A spring-loaded roller gives a switch lever its snap. The follower sits between spring and roller and keeps both in line.

- The roller is 8 mm across and 5 mm wide. It turns on a loose 2.5 × 14 mm pin, which the follower pushes toward the cam.
- The cam's surface comes up to 4 mm from the pin's centre under the roller, and to about 2 mm from it at the sides.
- The coil spring is 14 mm outside and 9 mm inside. Its end rests 3.2 mm behind the pin's centre, and it pushes with 151 to 422 N.
- The follower slides 4.7 mm in a greased guide 15 mm deep, which narrows from 15.1 mm at its open side to 14.7 mm at its floor. The cam's lobes meet the roller up to 35° off the line of slide, so they also press the follower sideways against the guide, with up to about 135 N. It must not tilt and jam.
- Roller, pin, follower and spring are pushed into the guide together, from its open side. A steel bracket then closes that side and keeps them in.

Two go into each switch, so 60,000 are needed a year.

The main load runs from spring to pin, and the shape can be pressed along that line. That makes it a sintered steel part with three levels: posts, plate and pin groove. The groove takes 1.75 mm of the plate's 3.7 mm, too much for a ridge on a punch's face, so it needs a punch of its own.

The body is 14.6 mm square, 0.1 mm less than the guide's narrowest width. A window of 8.6 × 5.3 mm lets the roller through. The pin lies in an open groove across the nose, so it needs no press fit, and the spring's force keeps it seated. It bears on about 4.3 mm at each side of the roller: 422 / (2 × 4.3 × 2.5) = 20 MPa. The cam's side push passes through the groove's flank to the guide's wall right beside the pin, so it hardly tilts the follower.

The spring's ring also bends the plate over the pin, where the groove leaves two strips 4.65 mm wide and 1.95 mm thick. Half the force, 211 N, acts about 3.7 mm to either side: 6 × 211 × 3.7 / (2 × 4.65 × 1.95²) = 132 MPa. That is about a third of the strength of a common copper-carbon sintered steel, some 400 MPa.

The nose ends 0.5 mm beyond the pin's centre, short of the cam on either side of the roller.

A plate 3.7 mm thick would tilt in its guide. Four corner posts therefore run back to 11 mm overall. They lengthen the guide and, hollowed to the spring's diameter with 0.15 mm of play, also keep the spring centred.

The part in build123d (millimetres):

```python
"""Detent follower. A saddle on the roller's pin; four posts cup the spring and lengthen the guide.
The nose is at z = 0 and the spring's side is up; the pin lies along y, with its centre at z = 0.5."""

from build123d import *

PLAY = 0.15
CAM_CORNER = 0.5
CAM_ROOM = 0.3
ROLLER_D = 8
ROLLER_T = 5
PIN_D = 2.5
FOLLOWER_W, FOLLOWER_L, FOLLOWER_NOSE, FOLLOWER_SEAT, POST_W = 14.6, 11, 0.5, 3.2, 2.8  # nose and seat count from the pin
COIL_D = 14


def follower_outline():
    with BuildSketch() as outline:
        RectangleRounded(FOLLOWER_W, FOLLOWER_W, CAM_CORNER)
        RectangleRounded(ROLLER_D + 2 * CAM_ROOM, ROLLER_T + 2 * PLAY, CAM_ROOM, mode=Mode.SUBTRACT)
    return outline.sketch


def follower_posts():
    with BuildSketch() as posts:
        with GridLocations(FOLLOWER_W - POST_W, FOLLOWER_W - POST_W, 2, 2):
            Rectangle(POST_W, POST_W)
        Circle(COIL_D / 2 + PLAY, mode=Mode.SUBTRACT)
        add(follower_outline(), mode=Mode.INTERSECT)
    return posts.sketch


with BuildPart() as follower:
    extrude(follower_outline(), FOLLOWER_NOSE + FOLLOWER_SEAT)
    extrude(follower_posts(), FOLLOWER_L)
    with BuildSketch(Plane.XZ):
        SlotCenterToCenter(2 * FOLLOWER_NOSE, PIN_D, rotation=90)
    extrude(amount=FOLLOWER_W, both=True, mode=Mode.SUBTRACT)

result = follower.part
```
